We need the piece that carries an encoder's glass disc on a servo motor's shaft. Datum: the rear face of the rear bearing's inner ring, rearward positive.

The shaft ends in a steel stub of 8.024 to 8.030 mm, up to 6.2 mm, with an M3 thread in its end. Between an undercut and a lead-in, the stub has its full diameter from 1.0 to 5.8 mm. The inner ring is 12 mm inside and 17.1 mm outside, and this piece must also hold it against its shoulder when the shaft is pulled with 74 N. Round it, a fixed lip of 23.5 mm bore ends at 2.2 mm.

The disc is 30 mm across and 1 mm thick, with a 12 mm hole. Its underside lies at 7.2 mm. It is pushed up to 0.2 mm sideways to centre it, then glued. A circuit board begins at 10.2 mm, with a 7.5 mm hole on the axis. Speed is 6000 rpm, temperature about 95 °C. 100,000 a year.

Bore, nose and disc seat must run true to each other, so they are turned in one chucking from 6061-T6 bar.

The bore is 8 H7 and 6.5 mm deep: always tight on the stub, by up to 0.03 mm, and 0.3 mm longer than the stub, so the nose stops on the bearing first. At the tightest fit the pressure is about 105 MPa, and pressing on takes 0.15 x 105 x π x 8 x 4.8 = 1.9 kN. The shaft itself must be supported for that, not the bearing. With a hoop stress of about 190 MPa, that makes an equivalent stress of about 260 MPa at the bore against a yield of 276, so the fit must not be made tighter.

The nose is 15 mm across and lands on the inner ring only. An 18 mm flange, 1.5 mm thick, gives the glue a ring from 12 to 18 mm. The pilot above is 11.6 mm, which leaves the disc its 0.2 mm each way. A 3.4 mm hole takes an M3 screw, whose head has room in the board's hole.

The model, in CadQuery:

```python
"""Encoder hub. Pressed on the shaft, with its nose clamping the rear bearing's inner ring. The disc is bonded to its flange; the pilot in the disc's bore centres nothing.

Names that end in _Z are stations along the shaft, measured from the motor's flange face. The part itself is built from z = 0 at the end of its nose, on the bearing.
"""

import cadquery as cq

CLEARANCE = {2: 2.4, 2.5: 2.9, 3: 3.4}
FRAME_END_Z = 51
REAR_BEARING = (12, 28, 8, 17.1, 4.76)
BEARING_PROUD = 0.2  # the rear bearing begins this far in front of the frame's rear end
REAR_BEARING_Z = FRAME_END_Z - BEARING_PROUD
HUB_Z = REAR_BEARING_Z + REAR_BEARING[2]
HUB_NOSE_D, HUB_BORE, HUB_BORE_DEPTH, HUB_FLANGE_D, HUB_FLANGE_T = 15, 8, 6.5, 18, 1.5
DISC_Z = 66
DISC_ID = 12
DISC_SHIFT = 0.2  # room to push the disc's track onto the axis before its glue is cured
HUB_END_Z = 67.5

HUB_SEAT, HUB_L, HUB_PILOT_D = DISC_Z - HUB_Z, HUB_END_Z - HUB_Z, DISC_ID - 2 * DISC_SHIFT
HUB_BACK = [(HUB_NOSE_D / 2 - 0.3, 0), (HUB_NOSE_D / 2, 0.3), (HUB_NOSE_D / 2, HUB_SEAT - HUB_FLANGE_T), (HUB_FLANGE_D / 2, HUB_SEAT - HUB_FLANGE_T), (HUB_FLANGE_D / 2, HUB_SEAT)]
HUB_PILOT = [(HUB_PILOT_D / 2 - 0.3, HUB_L), (HUB_PILOT_D / 2, HUB_L - 0.3), (HUB_PILOT_D / 2, HUB_SEAT)]
HUB_SOCKET = [(HUB_BORE / 2 + 0.3, 0), (HUB_BORE / 2, 0.3), (HUB_BORE / 2, HUB_BORE_DEPTH), (CLEARANCE[3] / 2, HUB_BORE_DEPTH)]

hub = (
    cq.Workplane("XZ")
    .polyline([*HUB_BACK, *HUB_PILOT[::-1], (CLEARANCE[3] / 2, HUB_L), *HUB_SOCKET[::-1]])
    .close()
    .revolve(360, (0, 0, 0), (0, 1, 0))
)

result = hub
```
